Design the link that turns the corner from a robot's elbow joint into its forearm. Measure from where the joint's axis crosses the forearm's centre line at right angles. The joint's output face lies 93 mm along its axis, with a 42 mm pilot, ten M8 screws and two 6 mm dowels on a 70 mm circle. From there on the joint's body is up to 136 mm in diameter. The lead of its torque sensor comes back through the link in an 8 mm hole with a rubber bung, 48.5 mm from the axis on the side away from the forearm. From 124 to 132 mm the link must carry a seal ring of 150 mm bore. The next barrel, 192 mm in diameter, begins at 125 mm. The forearm's sleeve meets the link 204 mm along the forearm, with a 96 mm pilot and eight M8 screws on a 116 mm circle. The torque peaks at 840 N m. Cables run through the inside, the screws are driven with hand tools, and the arm is washed down (IP67). One per robot, 300 a year, without dies.

A hollow elbow with flanges inside it is a natural casting. Sand casting in A356 round a single core suits 300 a year and needs only a pattern and a core box. The wall is 5 mm. In the forearm end that gives about 840 N m / 84 cm³ = 10 MPa.

Inside the barrel a 10 mm web takes the joint's ten screws. Their heads lie on the far side, so the back of the corner is cut off at a slant of 34° and left open. A key reaches every screw through it, and a separate cap closes it on a 12 mm rim with ten M4 threads, about 60 mm apart. They run through to the inside, so their screws are set in sealing threadlocker.

Six of the threads stand from the joint's axis toward the forearm. Alone they would leave some 300 mm of the rim round the back without a screw, and the cap couldn't be relied on for IP67 there. So four more hold that stretch. They stand square to the rim, since the cap's tall back would bar a key along the joint's axis. The designer of cap and gasket is asked for four holes to match: 4.5 mm in the cap, counterbored to 8 mm down to 4.5 mm above the gasket, and 6 mm in the gasket.

The web's pilot bore alone centres the link. The dowels sit in radial slots and only set its angle, so the two never fight each other.

A spigot carries the seal ring. The forearm end has a 16 mm flange with full-length M8 threads. All mating faces are milled after casting.

The model, in build123d:

```python
"""Elbow housing."""

import math
from dataclasses import dataclass, replace
from build123d import *

UP = (0, 0, 1)
DOWN = (0, 0, -1)
RIGHT = (1, 0, 0)
PITCH = {2.5: 0.45, 3: 0.5, 4: 0.7, 5: 0.8, 6: 1, 8: 1.25, 10: 1.5, 12: 1.75, 16: 2}
TAP_DRILL = {2.5: 2.05, 3: 2.5, 4: 3.3, 5: 4.2, 6: 5, 8: 6.8, 10: 8.5, 12: 10.2, 16: 14}
CLEAR = {2.5: 2.9, 3: 3.4, 4: 4.5, 5: 5.5, 6: 6.6, 8: 9, 10: 11, 12: 13.5}
WASHER = {5: (10, 1), 8: (16, 1.6), 10: (20, 2)}  # ISO 7089
SINK = {3: 6, 4: 8, 5: 10, 6: 11, 8: 15, 10: 18, 12: 20}  # counterbores
FIT = 0.04  # comes off a pilot's diameter
SLOT_RUN = 2  # a dowel's slot is so much longer than wide
MILLED = 0.1  # further play in a wide fit, or where one side is milled
EASE = 0.5  # lead-in chamfers, and the chamfered edges of base and links
RING_X = 204
SEAM, MARK = 1, (3, 7)  # between two links; width and length of the zero marks
GASKET_GAP = 0.85
STOCK, WEB_STOCK, OVERRUN = 2.5, 2, 14  # machining stock on the castings and behind their webs, and how far their bodies run past a mouth


@dataclass(frozen=True)
class Joint:
    """A joint cartridge. z runs from the mouth of its casting inward; the output looks toward -z."""

    name: str
    frame: int  # size of the strain wave reducer
    ratio: int
    ring: tuple  # crossed roller bearing: outer diameter, race diameter, width
    mount: tuple  # its screws into the casting: thread, length, circle, count
    tie: int  # length of the four screws that hold the reducer on the motor
    flex: tuple  # flexspline: diameter, flange thickness
    spline: tuple  # circular spline: diameter, width
    output: tuple  # screws of the sensor's rim: thread, length, circle, count
    sensor: tuple  # thickness, rim thickness, hub diameter, pilot diameter
    spoke: tuple  # the sensor's spokes: length, width
    hub: tuple  # screws of the driven link: thread, length, circle
    link: tuple  # driven link: diameter of the seal's track, pocket diameter, web thickness
    pin: tuple  # its two dowels: diameter, length
    seal: tuple  # outer diameter, width, length of the lead-in on its track, wall of the track
    seat: tuple  # thickness of the motor housing's flange, and of the ledge that it lies on
    stator: tuple  # diameter, bore, stack, end winding, housing wall
    lead: tuple  # the motor's leads: diameter, hole in the shield
    bearing: tuple  # bore, outer diameter, width
    spring: tuple  # the wave spring behind the front one: waves, free height
    shaft_seal: int  # width; its diameters are the bearing's
    shaft: tuple  # bore, rotor seat, brake seat, thread in its nose
    tube: tuple  # cable tube: diameter, wall, outer diameter of its bearing and of its seal
    small: int  # thread of shield, brake and boards
    shield: float
    brake: tuple  # diameter, length, screw length, steel flange
    encoder: tuple  # diameters of the motor ring and the output ring
    board: tuple  # diameter, bore, circle of its posts, first post, thickness of the heat sink's top
    posts: tuple  # where they stand, in degrees

    ring_z = property(lambda j: j.seal[1] + 1)
    hat_z = property(lambda j: j.ring_z + j.ring[2])
    case_z = property(lambda j: j.hat_z + j.flex[1])
    seat_z = property(lambda j: j.case_z + j.seat[0])
    ledge_z = property(lambda j: j.seat_z + j.seat[1])
    spline_z = property(lambda j: j.ring_z - j.spline[1])
    wave_z = property(lambda j: j.spline_z + 3)
    rim_z = property(lambda j: j.spline_z - j.sensor[1])
    hub_z = property(lambda j: j.spline_z - j.sensor[0])
    web_z = property(lambda j: j.hub_z - j.link[2])
    nose_z = property(lambda j: j.ring_z + WAVE_PLATE)
    lip_z = property(lambda j: j.case_z - 3 - j.shaft_seal)
    wall_z = property(lambda j: j.case_z + j.bearing[2])
    stack_z = property(lambda j: j.wall_z + 1 + j.stator[3])
    rear_z = property(lambda j: j.stack_z + j.stator[2] + j.stator[3] + 3)
    brake_z = property(lambda j: j.rear_z + j.shield)
    journal_z = property(lambda j: j.rear_z - SHIELD_HUB[0])
    clip_z = property(lambda j: j.journal_z + j.bearing[2])
    encoder_z = property(lambda j: j.brake_z + j.brake[1] + 1)
    output_ring_z = property(lambda j: j.encoder_z + ENCODER_T + ENCODER_GAP)
    tail_z = property(lambda j: j.encoder_z + ENCODER_T - ENCODER_LIP)
    reader_z = property(lambda j: j.brake_z + j.board[3])
    board_z = property(lambda j: j.reader_z + BOARD_T + POST_L + j.board[4])
    case_d = property(lambda j: j.stator[0] + 2 * j.stator[4])
    widest = property(lambda j: max(j.case_d, j.board[0]))
    spigot_r = property(lambda j: j.link[0] / 2 - j.seal[3] - (FIT + MILLED) / 2)
    spoke_r = property(lambda j: (j.sensor[2] + 1 + j.spoke[0]) / 2)
    back_d = property(lambda j: 2 * j.spoke_r + j.spoke[0] + 4)
    lead_at = property(lambda j: polar((j.brake[0] + j.lead[1]) / 2, LEAD_TURN))


BOARD_T = 1.6
POST_L = 6
LEAD_TURN = 90
WAVE_PLATE = 6
ENCODER_T, ENCODER_LIP, ENCODER_GAP = 5, 1, 0.5
HUB_PLACES = 12
GAUGE_HOLE = 8
SHIELD_HUB = (4, 1.8, 2)
LARGE = Joint("Large", 45, 160, (190, 158, 26), (6, 45, 176, 16), 30, (114, 5), (156, 24), (8, 50, 138, 16), (20, 11, 100, 50), (10, 5), (10, 35, 80), (176, 162, 12), (8, 24), (192, 7, 4, 3), (7, 14),
              (130, 88, 30, 6, 8), (4.5, 11), (50, 65, 7), (5, 2.3), 8, (34, 60, 46, 3), (30, 2, 37, 52), 4, 9, (100, 22, 30, 2.5), (70, 50), (126, 30, 113, 35, 6), (30, 150, 210, 330))
MEDIUM = Joint("Medium", 40, 160, (170, 138, 23), (6, 40, 156, 12), 25, (102, 5), (136, 22), (6, 45, 120, 16), (18, 11, 86, 42), (10, 5), (8, 30, 70), (156, 142, 10), (6, 20), (172, 7, 4, 3), (7, 14),
               (105, 72, 30, 6, 8), (3.5, 9), (40, 52, 7), (4, 2.6), 7, (28, 48, 38, 3), (25, 1.5, 32, 47), 4, 9, (84, 22, 30, 2.5), (60, 42), LARGE.board, LARGE.posts)


@dataclass(frozen=True)
class Corner:
    """Where a link turns into a joint's barrel. The link runs along +x, the joint's axis is z, the barrel's mouth looks toward -z, and a slanted cap closes the back."""

    barrel: float  # radius
    tube: float  # radius
    mouth: float  # from the link's centre line
    full: tuple  # how far the back swells into the corner
    seam: tuple  # the cap's plane: x where it crosses the centre line, and its slope
    rim: float  # thickness of the rim under the cap
    opening: tuple  # half the rim's inner outline, in the cap's plane
    screws: tuple  # x, y of the cap's screws along the joint's axis, on one side
    screw: tuple  # thread, length, grip
    nose: tuple = ()  # where a flat cap is cut back, in its plane: the tip, and the point at which the cut runs out

    end = property(lambda c: c.barrel + c.mouth - c.tube)


ELBOW_BACK = Corner(96, 80, 125, (0.5, 0.86), (-10, 34), 12, ((-92, 0), (-62, 51), (12, 68), (70, 51), (99, 25), (107, 0)), ((87, 28), (50, 61), (0, 78)), (4, 16, 4.5))
BACK_SCREWS = ((-47, 69), (-89, 30))  # in the cap's plane: its screws round the back, on one side
ELBOW_TUBE = ((ELBOW_BACK.end, 80), (150, 80), (165, 76), (RING_X + OVERRUN, 75))
WALL = {"shoulder": 5, "upper arm": 5.5, "elbow": 5, "forearm": 4.5, "wrist": 4}


def polar(r, turn, z=0.0):
    return Vector(r * math.cos(math.radians(turn)), r * math.sin(math.radians(turn)), z)


def circle(d, count, z=0.0, start=0.0):
    return [polar(d / 2, start + 360 * k / count, z) for k in range(count)]


def both(v, about=0):
    return about - v, about + v


def point(place, at=(0, 0, 0)):
    return (place * Pos(Vector(at))).position


def heading(place, way=UP):
    return point(place, way) - place.position


@dataclass(frozen=True)
class Holes:
    kind: str  # drill, ream, tap or slot
    d: float
    spots: tuple  # (mouth, way) of each
    depth: float
    blind: bool = False
    sink: tuple = ()  # counterbore: diameter, depth
    cone: float = 0  # countersink
    above: float = 0  # the counterbore starts so far above the mouth, on a slope
    flat: bool = False  # flat bottom
    along: tuple = RIGHT  # the way a slot runs

    def on(self, place):
        return replace(self, spots=tuple((point(place, p), heading(place, w)) for p, w in self.spots), along=tuple(heading(place, self.along)))

    @property
    def drilled(self):
        return self.depth + (3 * PITCH[self.d] if self.kind == "tap" and self.blind else 0)

    def profile(self):
        r, top = self.d / 2, self.above
        if self.sink:
            side = [(self.sink[0] / 2, top), (self.sink[0] / 2, -self.sink[1]), (r, -self.sink[1])]
        else:
            side = [(self.cone / 2, top), (r, r - self.cone / 2)] if self.cone else [(r, top)]
        side.append((r, -self.depth))
        if self.blind and self.kind == "tap":
            r = TAP_DRILL[self.d] / 2
            side += [(r, -self.depth), (r, -self.drilled)]
        return [(0, top), *side, (0, -self.drilled - 0.6 * r * (self.blind and not self.flat))]


def holes(kind, d, points, depth, way=DOWN, **more):
    return Holes(kind, d, tuple((Vector(p), Vector(way)) for p in points), depth, **more)


def tapped(m, points, depth, way=DOWN, **more):
    return holes("tap", m, points, depth, way, **more)


def passing(m, points, depth, way=DOWN, sunk=0.0, **more):
    """Clearance holes for screws of thread m; sunk: the depth of their counterbore."""
    return holes("drill", CLEAR[m], points, depth, way, **({"sink": (SINK[m], sunk)} if sunk else {}), **more)


def turned(profile):
    """A body of revolution about z from (r, z) corners; a third number is the radius of the arc that leads there."""
    with BuildPart() as body:
        with BuildSketch(Plane.XZ):
            with BuildLine():
                for a, b in zip(profile, [*profile[1:], profile[0]]):
                    RadiusArc(a[:2], b[:2], b[2]) if len(b) > 2 else Line(a[:2], b)
            make_face()
        revolve(axis=Axis.Z)
    return body.part


def ring(inner, outer, z0, z1):
    return [(inner / 2, z0), (outer / 2, z0), (outer / 2, z1), (inner / 2, z1)]


def bore(*groups):
    """Cuts groups of holes in the part that is being built."""
    for group in groups:
        if group.kind == "slot":
            with BuildSketch(*[Plane(p, x_dir=group.along, z_dir=w) for p, w in group.spots]) as slots:
                SlotCenterToCenter(SLOT_RUN, group.d)
            extrude(slots.sketch, amount=group.depth, dir=group.spots[0][1], mode=Mode.SUBTRACT)
        else:
            tool = turned(group.profile())
            add([Plane(p, z_dir=-w).location * tool for p, w in group.spots], mode=Mode.SUBTRACT)


def pin_spots(j, z):
    return circle(j.hub[2], 2, z)


def hub_spots(j, z):
    return [p for k, p in enumerate(circle(j.hub[2], HUB_PLACES, z)) if 2 * k % HUB_PLACES]


def seal_spigot(j):
    """The seat of the seal's track on the driven link."""
    return [(j.spigot_r, -SEAM), (j.spigot_r, j.seal[1] - EASE), (j.spigot_r - EASE, j.seal[1])]


def spigot_profile(j):
    """What is machined away on the driven link: it keeps a spigot for the seal's track, and a web with a pilot bore for the torque sensor."""
    lip, pocket, pilot, top, spot = j.link[0] / 2, j.link[1] / 2, j.sensor[3] / 2, j.seal[1], spot_r(j)
    return [(0, OVERRUN + 1), (lip + 50, OVERRUN + 1), (lip + 50, -SEAM), *seal_spigot(j), (pocket, top), (pocket, j.hub_z), (pilot + EASE, j.hub_z), (pilot, j.hub_z - EASE),
            (pilot, j.web_z), (spot, j.web_z), (spot, j.web_z - STOCK - 1), (0, j.web_z - STOCK - 1)]


def spot_r(j):
    return (j.hub[2] + WASHER[j.hub[0]][0]) / 2 + 1


def gauge_hole_r(j):
    return spot_r(j) + GAUGE_HOLE / 2 + 0.5


def spigot_holes(j):
    """The pilot alone centres the link; both dowels lie in radial slots, and only set its angle."""
    return [passing(j.hub[0], hub_spots(j, j.hub_z), j.link[2]), holes("slot", j.pin[0] + FIT, pin_spots(j, j.hub_z), j.link[2]),
            holes("drill", GAUGE_HOLE, [polar(gauge_hole_r(j), 180, j.hub_z)], j.link[2] + WEB_STOCK)]


def spigot_core(j):
    wide, narrow = j.link[1] / 2 - STOCK, j.sensor[3] / 2 - STOCK
    return j.web_z - WEB_STOCK, [(0, OVERRUN + 1), (wide, OVERRUN + 1), (wide, j.hub_z + STOCK), (narrow, j.hub_z + STOCK), (narrow, j.web_z - 3), (0, j.web_z - 3)]


def corner_spans(c, wall):
    b, t, m, end = c.barrel - wall, c.tube - wall, c.mouth, c.end
    steer = ((0, 0), (0.3, c.full[0]), (0.6, c.full[1]))
    rows = [(b, (m - t) * i - m, -b, (m + t) * o - m, b) for i, o in steer]
    rows += [(end - (end - b) * i, -t, end - (end + b) * o, t, half) for (i, o), half in zip(steer[::-1], (b, t, t))]
    return [[(b, -m - OVERRUN, -b, -m - OVERRUN, b), rows[0]], rows]


def swept(spans):
    """A smooth body of oval sections; each span flows from its first row to its last, steered by those between."""
    weights = [1, 1 / 3, 1 / 3, 1]
    oval = lambda row, side: [(row[0], 0, row[1]), (row[0], 2 * side * row[4], row[1]), (row[2], 2 * side * row[4], row[3]), (row[2], 0, row[3])]
    faces = [Face.make_bezier_surface([oval(row, side) for row in rows], [weights] * len(rows)) for rows in spans for side in both(1)]
    faces += [Face(Wire([Edge.make_bezier(*oval(row, side), weights=weights) for side in both(1)])) for row in (spans[0][0], spans[-1][-1])]
    return Solid(Shell(faces))


def seam_plane(c):
    slope = math.radians(c.seam[1])
    return Plane((c.seam[0], 0, 0), x_dir=(math.cos(slope), 0, math.sin(slope)), z_dir=(-math.sin(slope), 0, math.cos(slope)))


def beyond_seam(c, start):
    """All that lies on the cap's side, from so far above the seam."""
    return seam_plane(c).location * Solid.make_box(500, 300, 200, Plane((-220, -150, start)))


def opening_wire(c, level, less=0.0):
    half = [Vector(u, y) for u, y in c.opening]
    middle = (half[0] + half[-1]) / 2
    spots = [p - (p - middle).normalized() * less for p in half + [Vector(p.X, -p.Y) for p in half[-2:0:-1]]]
    return Wire([Edge.make_spline([seam_plane(c).from_local_coords((p.X, p.Y, level)) for p in spots], periodic=True)])


def opening_prism(c, start, end, less=0.0):
    return Solid.extrude(Face(opening_wire(c, start, less)), seam_plane(c).z_dir * (end - start))


def cap_screw_spots(c, lift):
    slope = math.tan(math.radians(c.seam[1]))
    return [Vector(x, side, (x - c.seam[0]) * slope + lift) for x, y in c.screws for side in sorted({-y, y})]


def rim_holes(c):
    """Each thread along the joint's axis starts in a flat spot on the slanted rim; those round the back stand square to it."""
    m, slope = c.screw[0], math.radians(c.seam[1])
    spot = m + 1
    drop = GASKET_GAP / math.cos(slope) + spot / 2 * math.tan(slope) + 0.2
    plane = seam_plane(c)
    back = [plane.from_local_coords((u, side, -GASKET_GAP)) for u, y in BACK_SCREWS for side in both(y)]
    return [tapped(m, cap_screw_spots(c, -drop), round(c.rim / math.cos(slope) + 0.5), sink=(spot, 0), above=2 * drop),
            tapped(m, back, c.rim + 0.5, -plane.z_dir, above=1)]


@dataclass(frozen=True)
class Link:
    """A cast link: its corners, the tube between, and its mouths as (place, radius of the ring, depth and room as cast, what is machined away, holes)."""

    wall: float
    corners: tuple
    tube: tuple
    mouths: tuple
    marks: tuple = ()
    lips: tuple = ()  # the mouths' outer edges, which are chamfered: (place with z into the metal, radius)

    def skin(self, wall=0.0):
        spans = corner_spans(self.corners[0][0], wall) + [[(x, wall - r, x, r - wall, r - wall) for x, r in self.tube]]
        for corner, place in self.corners[1:]:
            far = place.position.X
            spans += [[(far - a, b, far - c, d, half) for a, b, c, d, half in rows[::-1]] for rows in corner_spans(corner, wall)[::-1]]
        return swept(spans)

    def room(self):
        """The hollow as cast: a wall's thickness inside the skin, less the rims under the caps and the rings in the mouths."""
        with BuildPart() as room:
            add(self.skin(self.wall))
            for corner, place in self.corners:
                add(place * (beyond_seam(corner, -GASKET_GAP - corner.rim) - opening_prism(corner, -GASKET_GAP - corner.rim - 1, 2 * STOCK)), mode=Mode.SUBTRACT)
            for place, radius, (depth, through), _, _ in self.mouths:
                add(place * turned(ring(0, 2 * radius, through[0][1], depth)), mode=Mode.SUBTRACT)
                add(place * turned(through))
        return room.part

    def holes(self):
        return [h.on(place) for c, place in self.corners for h in rim_holes(c)] + [h.on(mouth[0]) for mouth in self.mouths for h in mouth[4]] + list(self.marks)


def spigot(j, place, radius):
    return place, radius, spigot_core(j), spigot_profile(j), spigot_holes(j)


def barrel_spigot(c):
    return Pos(0, 0, -c.mouth) * Rot(180, 0, 0)


def zero_mark(r, turn, z=0.0, way=UP):
    """A notch that runs from a seam along a link of that radius; here it shows which way round the forearm goes on."""
    return holes("drill", MARK[0], [polar(r + 0.2, turn, z)], MARK[1], way, blind=True, flat=True)


def tube_end(x):
    """At the end of a link's tube, with z looking into the link."""
    return Pos(x, 0, 0) * Rot(0, -90, 0)


def barrel_lip(c, back=0, place=Location()):
    return place * Pos(0, 0, back - c.mouth), c.barrel


def tube_lip(x, tube):
    return tube_end(x), tube[-1][1]


SLEEVE_PILOT = 96
SLEEVE_PCD = 116
ELBOW_FLANGE = 16
ELBOW_END = (tube_end(RING_X), 73, (ELBOW_FLANGE, ring(0, SLEEVE_PILOT - 2 * STOCK, -OVERRUN - 1, ELBOW_FLANGE + 1)),
             [(0, -OVERRUN - 1), (100, -OVERRUN - 1), (100, 0), (SLEEVE_PILOT / 2 + EASE, 0), (SLEEVE_PILOT / 2, EASE), (SLEEVE_PILOT / 2, 5), (0, 5)], [tapped(8, circle(SLEEVE_PCD, 8, start=22.5), ELBOW_FLANGE, UP)])
ELBOW_LINK = Link(WALL["elbow"], ((ELBOW_BACK, Location()),), ELBOW_TUBE, (spigot(MEDIUM, barrel_spigot(ELBOW_BACK), ELBOW_BACK.barrel), ELBOW_END), (zero_mark(75, 180).on(ELBOW_END[0]),),
                  lips=(barrel_lip(ELBOW_BACK, SEAM), tube_lip(RING_X, ELBOW_TUBE)))
link = ELBOW_LINK

with BuildPart() as casting:
    add(link.skin())
    add(link.room(), mode=Mode.SUBTRACT)
    for corner, place in link.corners:
        add(place * beyond_seam(corner, -GASKET_GAP), mode=Mode.SUBTRACT)
    for place, _, _, machined, _ in link.mouths:
        add(place * turned(machined), mode=Mode.SUBTRACT)
    for place, r in link.lips:
        add(place * turned([(r - 2 * EASE, -EASE), (r + 2 * EASE, -EASE), (r + 2 * EASE, 3 * EASE)]), mode=Mode.SUBTRACT)
    bore(*link.holes())

result = casting.part
```
